A compact air cylinder lies in a pocket of a large steel plate and drives a slide. It needs a mount. Datum: the rod's axis, in the cylinder's front face; y runs toward its rear.

- Cylinder: 75 mm square, 79 mm long, with four M8 threads on a 56.5 mm square in the front face.
- The rod carries a nut 21 mm across its corners, which comes within 8 mm of the front face.
- Pocket floor: 50.5 mm below the axis. The pocket runs from x = -44 to 70 and from y = -24 to an open end. The floor can be tapped.
- Thrust: 1,560 N pushing, 1,460 N pulling, once every nine press strokes.
- Screws must be reachable from above with the cylinder in place.
- Oil mist, vibration.
- The quantity is 4 a year.

The cylinder offers threads in its front face and the pocket offers a floor, so the mount is an angle. For four a year I saw a piece of C45 square bar, mill it and blacken it.

Both legs are 12 mm thick and 108 mm wide. The front leg has four 9 mm holes and a 25 mm opening that passes the rod's nut. With 1,560 N acting 38.5 mm above the sole, its root sees 60 Nm / 2,592 mm³ = 23 MPa.

The sole runs under the cylinder with 1 mm of air and sticks out at one side. Two M10 screws stand there, 55 mm from the axis, where a key reaches them from above. That offset costs grip: direct thrust and twist together load each screw's joint with about 1.7 kN. At 25 kN of preload and a friction of 0.1 it holds 2.5 kN. The screws are 56 mm apart because a shorter spacing would raise the share from twist.

CAD program (build123d, mm):

```python
"""Cylinder foot. Origin on the rod's axis, in the cylinder's front face."""

from collections import namedtuple
from build123d import *

Metric = namedtuple("Metric", "pitch clear cbore head key")
M = {4: Metric(0.7, 4.5, 8, 7, 3), 6: Metric(1, 6.6, 11, 10, 5), 8: Metric(1.25, 9, 15, 13, 6),
     10: Metric(1.5, 11, 18, 16, 8), 12: Metric(1.75, 13.5, 20, 18, 10), 16: Metric(2, 17.5, 26, 24, 14),
     20: Metric(2.5, 22, 33, 30, 17), 24: Metric(3, 26, 40, 36, 19), 36: Metric(4, 39, 58, 54, 27)}
CAM_W = 25
CYLINDER_W = 75
CYLINDER_L = 79
CYLINDER_HOLES = 56.5
FOOT_T = 12
FOOT_X = (-40, 68)
SOLE_SCREWS = [(55, 12), (55, 68)]
FOOT_DROP = CYLINDER_W / 2 + 1 + FOOT_T

with BuildPart() as piece:
    with BuildSketch(Plane.YZ.offset(FOOT_X[0])):
        Polygon((-FOOT_T, -FOOT_DROP), (CYLINDER_L, -FOOT_DROP), (CYLINDER_L, FOOT_T - FOOT_DROP),
                (0, FOOT_T - FOOT_DROP), (0, CYLINDER_W / 2), (-FOOT_T, CYLINDER_W / 2), align=None)
    extrude(amount=FOOT_X[1] - FOOT_X[0])
    with Locations(Plane.XZ):
        Hole(CAM_W / 2)
        with GridLocations(CYLINDER_HOLES, CYLINDER_HOLES, 2, 2):
            Hole(M[8].clear / 2)
    with Locations(*SOLE_SCREWS):
        Hole(M[10].clear / 2)

result = piece.part
```
